The printer's head unit is open toward the carriage. Close that side, let the leads and ink tubes in, and hold them, since they hang in a loop that flexes with every move of the head.

Coordinates: x negative away from the mast, y toward the wall, z up. The head's arm offers a flat face at x = -31 with M4 threads at y = 173, z = -42 and 30. The head's cover begins at y = 160; inside, it reaches x = -132.5 and from z = -92.5 to 74.5, and it must slide on over your part.

The leads arrive side by side in a band 70 mm wide, centred on x = -79. A bought flat clamp, 86 × 12 mm with two M3 screws 78 mm apart, grips them at z = 22. They enter above it, but for the two nearest the arm: the upper probe's lead ends at its plug, and the UV lamp's runs on up outside.

Two probe plugs, Ø17, stick out backward past y = 160: one at x = -56, z = 56, the other at x = -100, z = -75.

One per machine, 200 a year.

All fixing points are on the arm, so the part is a flat sheet with a single 22 mm flange that lies on the arm's face. Two M4 screws hold it there. I take 1.5 mm aluminium 5052, laser-cut, bent and powder coated. The pull of a few leads asks for no more.

The sheet stands at y = 160 and runs out to x = -132, which leaves 0.5 mm to the cover. Its top, at z = 72.5, leaves 2 mm. It ends at z = -60, because the lower probe's plug reaches up to -66.5 and needs the space below.

A window of 72 × 30 mm, centred on z = 52, lets in the ink tubes and the leads that enter, and beside them the upper probe's plug. Its 8 mm corners take a rubber edge strip.

Below the window, at z = 22, two 4.2 mm holes 78 mm apart take M3 press nuts for the clamp. The leads are thus held before they turn over the edge, and the flexing stays in the loop.

The model, in CadQuery:

```python
"""Head back."""

import cadquery as cq

CLEAR = {3: 3.4, 4: 4.5, 5: 5.5, 6: 6.6, 8: 9, 12: 13}
CLINCH = {3: (4.2, 6.3, 1.5), 4: (5.4, 7.9, 2), 6: (8.7, 11, 4)}  # self-clinching nuts: hole, body, height
SKIN_T = 1.5
PLATE_T = 10
EXIT_X, EXIT, EXIT_Z, BAND_Z = -79, (72, 30), (66, 52), (38, 22)
BAND_SCREWS = (-39, 39)
MINI_H = 13
ARM_X = -PLATE_T - MINI_H
ARM_T = 8
HEAD_X = -134
HEAD_Y = (160, 255)
HEAD_Z = (-94, 76)
HEAD_BACK_Z = -60
HEAD_BACK_SCREWS = (-42, 30)

t, side = SKIN_T, ARM_X - ARM_T
end, y0 = HEAD_X + t + 0.5, HEAD_Y[0]
top = HEAD_Z[1] - t - 2
wall = 22

# the folded sheet: a floor, a square bend of inner radius t and one wall
back = (
    cq.Workplane("XY", origin=(0, 0, HEAD_BACK_Z))
    .moveTo(end, y0)
    .lineTo(side - 2 * t, y0)
    .tangentArcPoint((side, y0 + 2 * t), relative=False)
    .lineTo(side, y0 + wall)
    .lineTo(side - t, y0 + wall)
    .lineTo(side - t, y0 + 2 * t)
    .tangentArcPoint((side - 2 * t, y0 + t), relative=False)
    .lineTo(end, y0 + t)
    .close()
    .extrude(top - HEAD_BACK_Z)
)

back = (
    back.copyWorkplane(cq.Workplane("YZ", origin=(side, 0, 0)))
    .pushPoints([(y0 + 13, z) for z in HEAD_BACK_SCREWS])
    .circle(CLEAR[4] / 2)
    .cutBlind(-t)
)

# the leads, the ink tubes and the upper probe's plug
back = (
    back.copyWorkplane(cq.Workplane("XZ", origin=(EXIT_X, y0, EXIT_Z[1])))
    .placeSketch(cq.Sketch().rect(*EXIT).vertices().fillet(8))
    .cutBlind(-t)
)

back = (
    back.copyWorkplane(cq.Workplane("XZ", origin=(EXIT_X, y0, BAND_Z[1])))
    .pushPoints([(x, 0) for x in BAND_SCREWS])
    .circle(CLINCH[3][0] / 2)
    .cutBlind(-t)
)

result = back
```
